- The shaft joins a drone motor's rotor to its bearings and carries the propeller.
- Heights from the motor's mounting face:
  - bearings with 4 mm bore at 1.4 to 5.4 and 11.3 to 15.3; inner rings 5.6 mm outside;
  - rotor bell, bore 5.00 mm with a 0.3 mm chamfer below, at 16.5 to 19.3;
  - propeller hub at 19.3 to 26.3, its bore 5.02 mm from 23.4 up and slightly wider below, then an M5 nut 5.8 mm high.
- Under the lower bearing, an M2.5 x 5 screw and washer squeeze a 1 mm O-ring against the inner ring, to preload both bearings.
- The nut is tightened to 2 N m and clamps propeller and bell together. Lift is 18 N, speed 36,000 rpm.
- Used outdoors, on damp grass.
- 12,000 a year.

The nut sets the load: 2 N m on M5 pulls about 2 kN. A 7.4 mm collar under the bell takes it on 18 mm², or about 110 MPa, which the aluminium bell bears. Stainless 420, hardened and tempered, suits both the thread and the damp.

The journals and the bell's seat are ground in one holding, so they run true. The upper journal is 4.005 mm and grips its bearing. The lower is 3.99 mm, so that ring slides and the O-ring can preload both. The bell's seat is 5.03 mm, a press fit.

A 5.4 mm step, 0.3 mm high, lets the collar bear on the inner ring alone. The tap drill for the M2.5 screw, 2.05 mm, runs right through. The M5 thread starts at 24.5 mm and leaves 1.1 mm of plain stem in the hub's 5.02 mm bore to centre the propeller.

The part in build123d (millimetres):

```python
"""Motor shaft."""

from build123d import *

POST_TOP = 15.3
BEARING_ID = 4
BEARING_W = 4
UPPER_JOURNAL, LOWER_JOURNAL = BEARING_ID + 0.005, BEARING_ID - 0.01  # k5 in the locating bearing; the lower ring slides, so that the O-ring preloads both
UPPER_BEARING = POST_TOP - BEARING_W
SHAFT_PRESS = 0.03
LEAD_IN = 0.3
BELL_UNDER = 16.5
BELL_TOP = 19.3
SHAFT_D = 5
SHAFT_Z = 0.6
SHAFT_TOP = 32.2
COLLAR_D, STEP_D, STEP_H = 7.4, 5.4, 0.3  # the collar carries the bell, and its step bears on the inner ring alone
HOLLOW_D = 2.05  # tap drill of the end screw
END_SCREW_D, END_THREAD = 2.5, 5.5
LOW = (Align.CENTER, Align.CENTER, Align.MIN)


def turned(profile):
    """A solid of revolution about z from (radius, height) corners."""
    with BuildPart() as part:
        with BuildSketch(Plane.XZ):
            Polygon(*profile, align=None)
        revolve(axis=Axis.Z)
    return part.part


lower, upper, seat, stem = LOWER_JOURNAL / 2, UPPER_JOURNAL / 2, (SHAFT_D + SHAFT_PRESS) / 2, SHAFT_D / 2
with BuildPart() as shaft:
    add(turned([(0, SHAFT_Z), (lower - 0.2, SHAFT_Z), (lower, SHAFT_Z + 0.2), (lower, UPPER_BEARING - LEAD_IN), (upper, UPPER_BEARING), (upper, POST_TOP),
                (STEP_D / 2, POST_TOP), (STEP_D / 2, POST_TOP + STEP_H), (COLLAR_D / 2, POST_TOP + STEP_H), (COLLAR_D / 2, BELL_UNDER), (seat, BELL_UNDER),
                (seat, BELL_TOP - LEAD_IN), (stem, BELL_TOP), (stem, SHAFT_TOP - 0.5), (stem - 0.5, SHAFT_TOP), (0, SHAFT_TOP)]))
    Hole(HOLLOW_D / 2)
    with Locations((0, 0, SHAFT_Z)):
        Cylinder(END_SCREW_D / 2, END_THREAD, align=LOW, mode=Mode.SUBTRACT)

result = shaft.part
```
